This plate joins a glass lifter's tilt hinge to its slewing ring. Datum: ring axis; z = 0 at the underside.

- Below: inner race, 172 bore, 262 outside, eight M10 on a 204 circle, first at 22.5°. It must be centred. It hangs 9 kN.
- Welded on top, both sides: hinge lugs, x -82 to 126, y 124 to 136; blocks and ears, x -74 to -34, out to y 168. Each ear takes 12.4 kN along x, 112 above the underside.
- Slew gearbox plates, welded on top: x -270 to -196, y 5 to 133. The pinion, 60 over its teeth, is lowered through at x -200, y 73.3; tooth force 3.3 kN. Its guard hangs below on M5 screws at (-216.2, 29.1) and (-183.8, 117.4).
- A rotary union, 64 body and 84 flange, stands on the axis; its stay takes M6 at x 61.5, y ±11.

Outdoors. 200 a year.

All neighbours stand on one of two parallel faces, so this is one flat plate, laser-cut from 12 mm S355, which welds well.

Its outline follows what it carries. The main field runs from x = -94 to 136 and y = ±175, which leaves 7 to 12 mm beside lugs and ears for the weld fillets. A nose reaches out to x = -278 under the gearbox plates. A small step beside the nose, out to x = -110, keeps metal round the race bolt at x = -94, y = -39.

Welding pulls the plate out of flat, so the race's seat is milled afterwards, 2 mm deep. That leaves 10 mm under the bolts. The island inside the seat is 171.9 mm across and centres the 172 mm race. The bolt holes are drilled in a jig centred on it.

A 65 mm hole passes the pinion with 2.5 mm all round, and a 90 mm bore lets the whole union through. The stay and guard screws have tapped holes.

The model, in CadQuery:

```python
"""Turntable."""

import math
import cadquery as cq

CLEAR = {3: 3.4, 4: 4.5, 5: 5.5, 6: 6.6, 8: 9, 10: 11}
MODULE = 3
RING_TEETH = 124
PINION_TEETH = 18
RING_BORE = 172
RACE_R = 132
INNER_BOLT_R = 102
INNER_BOLTS = 8
FACING = 2
PILOT_PLAY = 0.1
TABLE_SEAT = (RING_BORE - PILOT_PLAY, 2 * RACE_R + 1)
TABLE_T = 12
TABLE_FRONT, TABLE_BACK, TABLE_HALF, TABLE_HOLE = -94, 136, 175, 90
NOSE_X, NOSE_Y, NOSE_STEP = -278, (-16, 140), (-110, -68)
MESH = MODULE * (RING_TEETH + PINION_TEETH) / 2
PINION_X = -200
PINION_Y = math.sqrt(MESH**2 - PINION_X**2)
MESH_ANGLE = math.degrees(math.atan2(PINION_Y, PINION_X))
PINION_HOLE = 65
GUARD_BOLT_R = 47
UNION_FLAT = 28
STAY_BOLT_X = 32
STAY_BOLT_Y = 11
STAY_GAP = 1.5
STAY_X = UNION_FLAT + STAY_GAP
BOTH = (-1, 1)


def polar(r, angle):
    return r * math.cos(math.radians(angle)), r * math.sin(math.radians(angle))


def circle_of(r, count):
    return [polar(r, 360 / count * (k + 0.5)) for k in range(count)]


def annulus(diameters, z0, z1):
    inner, outer = (d / 2 for d in diameters)
    return cq.Workplane("XY").workplane(offset=z0).circle(outer).circle(inner).extrude(z1 - z0)


INNER_HOLES = circle_of(INNER_BOLT_R, INNER_BOLTS)
STAY_BOLTS = [(STAY_X + STAY_BOLT_X, side * STAY_BOLT_Y) for side in BOTH]
GUARD_BOLTS = [(PINION_X + x, PINION_Y + y) for x, y in (polar(GUARD_BOLT_R, MESH_ANGLE + side * 90) for side in BOTH)]

outline = [
    (TABLE_FRONT, -TABLE_HALF), (TABLE_BACK, -TABLE_HALF), (TABLE_BACK, TABLE_HALF), (TABLE_FRONT, TABLE_HALF), (TABLE_FRONT, NOSE_Y[1]),
    (NOSE_X, NOSE_Y[1]), (NOSE_X, NOSE_Y[0]), (NOSE_STEP[0], NOSE_Y[0]), NOSE_STEP, (TABLE_FRONT, NOSE_STEP[1] - 30),
]

part = (
    cq.Workplane("XY")
    .polyline(outline).close()
    .extrude(TABLE_T)
    .edges("|Z").fillet(8)
    .faces(">Z").workplane(origin=(0, 0, TABLE_T))
    .hole(TABLE_HOLE)
    .pushPoints([(PINION_X, PINION_Y)]).hole(PINION_HOLE)
    .pushPoints(INNER_HOLES).hole(CLEAR[10])
    .pushPoints(STAY_BOLTS).hole(6)
    .pushPoints(GUARD_BOLTS).hole(5)
    .cut(annulus(TABLE_SEAT, 0, FACING))
)

result = part
```
